When a glider's wing swings open, a sprung pin drops from a plate at the wing's root into a socket below. Design what guides the pin and houses its spring on top of that plate.

Datum: the pin's axis and the plate's top face, x outboard. The plate is 10 mm thick and runs from x = -14 to 133. It has M6 threads at x = 30 and 105, and a 12 mm hole for the pin. This tail of the plate is slender and should be stiffened.

The pin's body is 11.85 mm thick, and its end stands 6 mm above the plate when locked. It must be able to rise 10.5 mm and stop there. Its 6 mm stem goes on upward, to be pulled by hand. The spring is 9 mm thick and works at a length of 24 mm, seated on the body's end.

The wing's trailing edge is 25 mm ahead of the pin's axis. If the opening spring fails, the pin takes 660 N sideways. Outdoors, 200 a year.

Guiding the pin and stiffening the plate can be one job, so I run a solid bar along the whole tail: 35 mm square and 147 mm long, sawn from 6061-T6. It is some 43 times as stiff as the same width of 10 mm plate. Half its width is 17.5 mm, which stays clear of the trailing edge.

The guide is cut in line from below, in three steps. A 12 mm bore goes 16.5 mm deep: 6 mm for the body's end and 10.5 mm of lift, after which the body meets the step. A 9.5 mm bore goes on to 30 mm and holds the spring at its 24 mm. A 6.6 mm hole lets the stem out through the last 5 mm.

With at least 8 mm of metal round the pin, 660 N is a light load. Two more 6.6 mm holes, at 30 and 105 mm, take screws down into the plate. Their play lets the pin itself line the block up before they are tightened.

The model, in build123d:

```python
"""Lock block."""

from functools import cache
from build123d import *

shoe_edge = 27
lock_at = (-106, 370)
lock_d = 12
lock_lift = 10.5
lock_seat = 6
lock_block_in, lock_block_w, lock_screws = 14, 35, [(30, 0), (105, 0)]
lock_spring_d = 9
lock_spring_l = 24


def facing(origin, z):
    return Plane(origin, z_dir=z).location


def bore(d, depth):
    """A blind hole from the current places down their z."""
    return Cylinder(d / 2, depth, align=(Align.CENTER, Align.CENTER, Align.MAX), mode=Mode.SUBTRACT)


@cache
def make_lock_block():
    """Guides the lock pin, and stiffens the plate's tail."""
    with BuildPart() as block:
        with Locations((-lock_block_in, 0)):
            Box(shoe_edge - lock_at[0] + lock_block_in, lock_block_w, lock_block_w, align=(Align.MIN, Align.CENTER, Align.MIN))
        with Locations(facing((0, 0, 0), (0, 0, -1))):
            bore(lock_d, lock_seat + lock_lift)
            bore(lock_spring_d + 0.5, lock_seat + lock_spring_l)
        with Locations((0, 0), *lock_screws):
            Hole(6.6 / 2)
    return block.part


result = make_lock_block()
```
